Each of the four lifting screws in our truck turns in a ball bearing, 35 across outside, that drops into a round steel housing from above. The bearing has to be kept from rising. Usually the load presses it down; in a hard stop with a tall rack it can pull up with about 1.1 kN.

Datum: the housing's top face, with which the bearing is flush. The housing is 62 across. The bearing's turning inner ring is 25 across, and the 20 mm screw rises through it. Four 5.5 holes on a circle of 50 run up through the supporting beam and the housing, 42 mm in all, and once the lift is together they can be reached only from below. The lift's nut comes down to +11. Dry surroundings. Yearly number: 800.

A flat ring does it. Its bore of 30 leaves 2.5 mm of overlap on the bearing's outer ring, and stays 2.5 clear of the turning one. The outside matches the housing at 62.

Since the holes are reached only from below, the ring itself is the nut: it has four M5 threads on the circle of 50. One set of M5 x 50 screws then clamps beam, housing and ring together, with 8 mm of thread each. An upward pull of 1.1 kN is under 300 N a screw.

So the thickness is 8, for the threads. That still leaves 3 mm under the nut at its lowest.

Mild steel S235 is ample at that load. The ring is laser-cut from plate and tapped, with no turning, and zinc plated.

The part in FreeCAD (millimetres):

```python
"""Jack lid."""

from math import cos, radians, sin

import FreeCAD as App
import Part
from FreeCAD import Vector

HOUSING_D = 62
HOUSING_PCD = 50
LID_BORE = 30
LID_T = 8


def polar(pcd, count, start=0, about=(0, 0)):
    turns = [radians(start + 360 * k / count) for k in range(count)]
    return [(about[0] + pcd / 2 * cos(a), about[1] + pcd / 2 * sin(a)) for a in turns]


outer = HOUSING_D
inner = LID_BORE
thickness = LID_T
hole = 5
holes = polar(HOUSING_PCD, 4, 45)

ring = Part.makeCylinder(outer / 2, thickness)
ring = ring.cut(Part.makeCylinder(inner / 2, thickness))
for x, y in holes:
    ring = ring.cut(Part.makeCylinder(hole / 2, thickness, Vector(x, y, 0)))

result = ring
Part.show(result)
```
